A 45 g thermal camera has to look out through the middle of a lamp without being warmed by the lamp's circuit board. Take the camera's lens axis as the origin, x pointing away from the robot's head: the lamp's front plate offers two M3 threads at x = −40, y = ±42 mm, on which 12 mm spacers stand, the board is 76 mm square and its back lies 4.1 mm behind that plate, and a cable plug rises from it at x = −24, y = 0. The camera is 26 mm square with a 12 mm lens and two M2 threads at y = ±10.5 mm; vibration comes from driving over rough floors, and 100 are made a year.

The two threads lie to one side, so the camera hangs 40 mm out from them. A flat plate of 2 mm aluminium 5052 is stiff enough: counted as only 34 mm wide, it sags 0.44 N / 74 N/mm = 0.006 mm under the camera. Being flat, it needs nothing but laser cutting.

The outline is broad at the spacers, 94 mm, and narrows to 34 mm at the camera's far edge, so it covers the camera's front and stands as a shield between it and the board. On the 12 mm spacers, 7.9 mm of air stays between board and plate.

A 12.4 mm hole lets the lens through and centres it. Two 2.4 mm holes take the camera's screws, two of 3.4 mm those of the spacers. A window of 14 × 16 mm at x = −24 lets the lamp's plug and lead pass, so the lamp can be unplugged with the camera in place.

The model, in CadQuery:

```python
"""Thermal plate. It holds the thermal camera on two spacers, clear of the lamp, and shields it from the lamp board. The lamp's plug passes its window."""

import cadquery as cq

CLEAR = {2: 2.4, 3: 3.4, 4: 4.5, 5: 5.5, 6: 6.6, 8: 9}
LAMP_PLUG = (-24, 0)
THERMAL = (26, 26, 22)
THERMAL_HOLES = 21
THERMAL_POST = (-40, 42)
THERMAL_PLATE_T = 2
THERMAL_EYE = 12

THERMAL_PAIR = [(0, s * THERMAL_HOLES / 2) for s in (-1, 1)]
THERMAL_POSTS = [(THERMAL_POST[0], s * THERMAL_POST[1]) for s in (-1, 1)]

(x, y), nose = THERMAL_POST, THERMAL[0] / 2 + 4
plate = (
    cq.Workplane("XY")
    .polyline([(x - 5, -y - 5), (x + 8, -y - 5), (nose, -nose), (nose, nose), (x + 8, y + 5), (x - 5, y + 5)])
    .close()
    .extrude(THERMAL_PLATE_T)
    .edges("|Z")
    .fillet(4)
)
window = cq.Workplane("XY").center(*LAMP_PLUG).rect(14, 16).extrude(THERMAL_PLATE_T).edges("|Z").fillet(2)
plate = plate.cut(window)
for spots, size in (([(0, 0)], THERMAL_EYE + 0.4), (THERMAL_PAIR, CLEAR[2]), (THERMAL_POSTS, CLEAR[3])):
    plate = plate.faces(">Z").workplane(origin=(0, 0, 0)).pushPoints(spots).hole(size)

result = plate
```
